This is the lower half of a skid steer attachment's mount to ISO 24410. The loader's two latch pins pass down through it and hold the attachment on.

- It joins the flat back of the frame and slopes down to the rear at 30° from the horizontal.
- It fits between side plates 1,137 mm apart, which are 57 mm deep at their foot and narrow upward.
- Latch pins may come through 239 to 294 mm and 351 to 444 mm from the middle, on both sides, within 45 mm of the frame's back along the slope.
- The standard asks for a thickness of 9.5 to 10 mm.
- With the coupler tipped forward, attachment and bale hang from the mount. One pin must be able to take the whole 13 kN, pulling to the rear.
- Mud and rain; 600 a year.

Thickness and pin positions come with the standard, so what remains is the steel behind the openings. I laser cut the part from 10 mm S355, 1,137 mm long and 85 mm wide.

The four openings are notches, 45 mm deep, open toward the frame. The frame's back closes them once the plate is welded on, and mud can't pack into a strip in front of the pins. Their inner corners have a 5 mm radius.

Behind each notch a strip 40 mm deep takes the pin. Over the wider notch, 93 mm, it works as a short beam, with its ends taken as free to turn. The pull to the rear meets the plate at 30°, so 13 kN × cos 30° = 11.3 kN runs along the slope and 13 kN × sin 30° = 6.5 kN across the plate. Along the slope, 11.3 kN × 93 / 4 over 10 × 40²/6 mm³ gives 98 MPa; across the plate, 6.5 kN × 93 / 4 over 40 × 10²/6 mm³ gives 227 MPa. Together that is 325 MPa at the strip's edge. S355 yields at 355 MPa, so the strip holds, but with only 9% in hand.

The outer rear corners are clipped by 25 × 45 mm. The plate's end is then 60 mm long, or 52 mm to the rear, so its lower edge stays within the side plate that it is welded to.

CAD program (CadQuery, mm):

```python
"""Latch plate."""

import cadquery as cq

PLATE_T = 10
MOUNT_W = 1149
LATCH_W = 85
LATCH_CLIP = (45, 25)
LATCH_SLOTS, LATCH_SLOT_W = ((239, 294), (351, 444)), 45  # for the coupler's latch pins
SIDE_T = 6  # leaves 1137 between the side plates for the coupler

half = MOUNT_W / 2 - SIDE_T
plate = (
    cq.Workplane("XY")
    .polyline([
        (0, 0),
        (0, half),
        (LATCH_CLIP[1] - LATCH_W, half),
        (-LATCH_W, half - LATCH_CLIP[0]),
        (-LATCH_W, 0),
    ])
    .close()
    .extrude(PLATE_T)
)
for start, end in LATCH_SLOTS:
    slot = (
        cq.Workplane("XY")
        .center(0, (start + end) / 2)
        .rect(2 * LATCH_SLOT_W, end - start)
        .extrude(PLATE_T)
        .edges("|Z")
        .fillet(5)
    )
    plate = plate.cut(slot)

result = plate.mirror("XZ", union=True)
```
